The front end of a servo motor: it bolts the motor to a robot arm and carries the front bearing and shaft seal. Positions run back from the mounting face.
- Arm: bore 74 H7, 6 mm deep, to be sealed; a 50 mm opening beyond; four M6 threads on an 87 mm circle, on the diagonals.
- Shaft seal 38 mm across, 7 wide, pressed in from the front.
- Bearing 40 × 12, front face at 2. A keeper plate up to 62 mm across clamps its outer ring from behind, with three M3 screws on a 51 mm circle.
- Stator housing, round with four flats, 80 mm across them, starts at 3. In line with the M6 threads it has scallops 12 mm across, as far as 30, for the screws' heads. Its mouth is 71.6 mm, with 7.4 mm wide pockets out to the tie screws as far as 13.2; its centring bore is 71 H6 from 13.7.
- Four M4 tie screws at ±35, ±19; tips at 5.5.
- Potting starts at 20.2.
- Loads: 303 N radial at the bearing, 100 N forward from its preload, 3.82 N m.
- 10,000 a year.

Everything here must share one axis, so I put pilot, seal bore, bearing seat and rear spigot in a single piece. At 10,000 a year it is die-cast in A380, then turned and drilled.

The flange is 80 mm square and 3 mm thick. That is too thin for the tie screws' threads, so four ears run back to 13 mm. Each screw gets 7.5 mm of thread, and the blind holes stop 2.4 mm short of the mounting face.

The bearing sits in a 47 mm hub with 3.5 mm of wall. Six ribs join hub and rim, with drafted pockets between them; three ribs widen toward the hub for the keeper's M3 threads. The seat is 11.8 mm deep, so the 12 mm bearing stands 0.2 proud and the keeper really clamps it.

The pilot is 5 mm high. Pilot and spigot each have a 1.2 mm deep groove for a 1.5 mm O-ring. A boss 42 mm across, 3 mm beyond the pilot, makes room for the seal.

The model, in CadQuery:

```python
"""Front shield."""

import math
import cadquery as cq

FRAME = 80
TIE_X, TIE_Y = 35, 19
TIE_D = 4
LEAD_IN = 0.5
SPIGOT_PLAY = 0.01  # the two shields' spigots centre the rotor in the stator: they are drawn at the middle of h6
EDGE_BREAK, FINE_BREAK = 0.3, 0.2
GROOVE_W = 2.1
GROOVE_DEEP = 1.2
M3 = 3
M3_CORE = 2.5
M4_CORE = 3.3
POINT = 140  # drill point
FLANGE_T, FLANGE_CORNER_D = 3, 99
MOUNT_PCD, MOUNT_HOLE, MOUNT_SINK = 87, 6.6, 7
PILOT_D, PILOT_H, PILOT_GROOVE_Z = 74, 5, -3.3
BAND_D, BAND_STEP = 66, 0.2  # the rim of the pilot's face stands back a little
BOSS_D, BOSS_H = 42, 8
SEAL_D = 38
SEAL_Z = -0.7
LAND_D = 35
FRONT_BEARING = (17, 24.4, 40, 12)  # 6203: bore, inner ring, outside, width
FRONT_BEARING_Z = 2
HUB_D, RIM_BORE, WEB_Z = 47, 64, -2
RIB_T, SCREW_RIB_T, POCKET_R, POCKET_DRAFT = 2.5, 8.5, 2, 2.5
EAR_D = 7
EAR_Z = 13
EAR_BLEND = 3.2
RIM_D, FRONT_SPIGOT_D, FRONT_SPIGOT_Z, FRONT_GROOVE_Z = 71.2, 71, 19, 14.7
TIE_TAP, TIE_DRILL = 8.8, 10
PLATE_PCD = 51
PLATE_NIP = 0.2  # the outer ring stands proud of the hub by 0.08 or more, so the plate clamps it, with 1.7 kN
PLATE_TAP = 7
PLATE_DRILL = 8.5
PLATE_Z = FRONT_BEARING_Z + FRONT_BEARING[3]
HUB_Z = PLATE_Z - PLATE_NIP
TIES = [(sx * TIE_X, sy * TIE_Y) for sx, sy in ((1, 1), (-1, 1), (-1, -1), (1, -1))]


def tan(degrees):
    return math.tan(math.radians(degrees))


def polar(r, degrees):
    return r * math.cos(math.radians(degrees)), r * math.sin(math.radians(degrees))


def circle_of(d, count=3, start=0):
    """Evenly spaced points on a pitch circle."""
    return [polar(d / 2, start + 360 * k / count) for k in range(count)]


def turned(*points):
    """A half section revolved about z, from (diameter, z) corners."""
    return cq.Workplane("XZ").polyline([(d / 2, z) for d, z in points]).close().revolve(360, (0, 0, 0), (0, 1, 0))


def groove(d, z):
    """Corners of an O-ring groove that starts at z on an outside diameter. Its edges are broken."""
    root, lip, end = d - 2 * GROOVE_DEEP, d - 2 * FINE_BREAK, z + GROOVE_W
    return [(d, z - FINE_BREAK), (lip, z), (root, z), (root, end), (lip, end), (d, end + FINE_BREAK)]


def tapped(d, core, thread, drilled):
    """A blind tapped hole that runs down from z = 0."""
    return turned((0, 0), (d, 0), (d, -thread), (core, -thread), (core, -drilled), (0, -drilled - core / 2 / tan(POINT / 2)))


def eared_rim():
    """A round rim with a round-ended ear out to each tie."""
    rim = cq.Workplane("XY").circle(RIM_D / 2).extrude(EAR_Z)
    angle = math.degrees(math.atan2(TIE_Y, TIE_X))
    for turn in (angle, -angle):
        ears = cq.Workplane("XY").slot2D(2 * math.hypot(TIE_X, TIE_Y) + EAR_D, EAR_D, turn).extrude(EAR_Z)
        rim = rim.union(ears)

    def is_root(edge):
        p = edge.Center()
        return abs(math.hypot(p.x, p.y) - RIM_D / 2) < 1e-3 and abs(p.y) > 1

    return rim.edges("|Z").filter(is_root).fillet(EAR_BLEND)


def shield_pockets():
    """The pockets between six ribs, three of which widen to take screws."""
    inner, outer = HUB_D / 2 - POCKET_R, RIM_BORE / 2
    screw_rib = [(inner, -SCREW_RIB_T / 2), (outer, -RIB_T / 2), (outer, RIB_T / 2), (inner, SCREW_RIB_T / 2), (inner, -SCREW_RIB_T / 2)]
    mouths = cq.Sketch().circle(RIM_BORE / 2 - LEAD_IN).circle(HUB_D / 2, mode="s")
    for turn in (0, 120, 240):
        mouths = mouths.polygon(screw_rib, turn, mode="s").rect(RIM_BORE, RIB_T, turn, mode="s")
    mouths = mouths.vertices().fillet(POCKET_R).reset()
    return (
        cq.Workplane(cq.Plane((0, 0, HUB_Z), (1, 0, 0), (0, 0, -1)))
        .placeSketch(mouths)
        .extrude(HUB_Z - WEB_Z, taper=POCKET_DRAFT)
        .faces("<Z")
        .edges()
        .fillet(POCKET_R / 2)
    )


bore, spigot, band, c = FRONT_BEARING[2], FRONT_SPIGOT_D - SPIGOT_PLAY, BAND_STEP - PILOT_H, LEAD_IN

shield = (
    cq.Workplane("XY")
    .rect(FRAME, FRAME)
    .extrude(FLANGE_T)
    .intersect(cq.Workplane("XY").circle(FLANGE_CORNER_D / 2).extrude(FLANGE_T))
    .faces("<Z or >Z")
    .edges()
    .chamfer(EDGE_BREAK)
    .union(eared_rim())
)

# pilot and seal boss in front, spigot behind
shield = shield.union(
    turned((0, -BOSS_H), (BOSS_D - c, -BOSS_H), (BOSS_D, -BOSS_H + c / 2), (BOSS_D, -PILOT_H), (BAND_D, -PILOT_H), (BAND_D + 2 * BAND_STEP, band),
           (PILOT_D - 2 * c, band), (PILOT_D, band + c), *groove(PILOT_D, PILOT_GROOVE_Z), (PILOT_D, 0), (0, 0))
)
shield = shield.union(
    turned((0, EAR_Z), (spigot, EAR_Z), *groove(spigot, FRONT_GROOVE_Z), (spigot, FRONT_SPIGOT_Z - c), (spigot - 2 * c, FRONT_SPIGOT_Z), (0, FRONT_SPIGOT_Z))
)

# seal bore, shoulder, bearing seat and the recess for the bearing plate
shield = shield.cut(
    turned((0, -BOSS_H), (SEAL_D + c, -BOSS_H), (SEAL_D, -BOSS_H + c), (SEAL_D, SEAL_Z), (LAND_D, SEAL_Z), (LAND_D, FRONT_BEARING_Z), (bore, FRONT_BEARING_Z),
           (bore, HUB_Z - c), (bore + 2 * c, HUB_Z), (RIM_BORE, HUB_Z), (RIM_BORE, FRONT_SPIGOT_Z), (0, FRONT_SPIGOT_Z))
)
shield = shield.cut(shield_pockets())

# mounting holes, countersunk on both sides of the flange
for z, normal in ((0, -1), (FLANGE_T, 1)):
    shield = (
        shield.copyWorkplane(cq.Workplane(cq.Plane((0, 0, z), (1, 0, 0), (0, 0, normal))))
        .pushPoints(circle_of(MOUNT_PCD, 4, 45))
        .cskHole(MOUNT_HOLE, MOUNT_SINK, 90)
    )

for x, y in TIES:
    shield = shield.cut(tapped(TIE_D, M4_CORE, TIE_TAP, TIE_DRILL).translate((x, y, EAR_Z)))
for x, y in circle_of(PLATE_PCD):
    shield = shield.cut(tapped(M3, M3_CORE, PLATE_TAP, PLATE_DRILL).translate((x, y, HUB_Z)))

result = shield
```
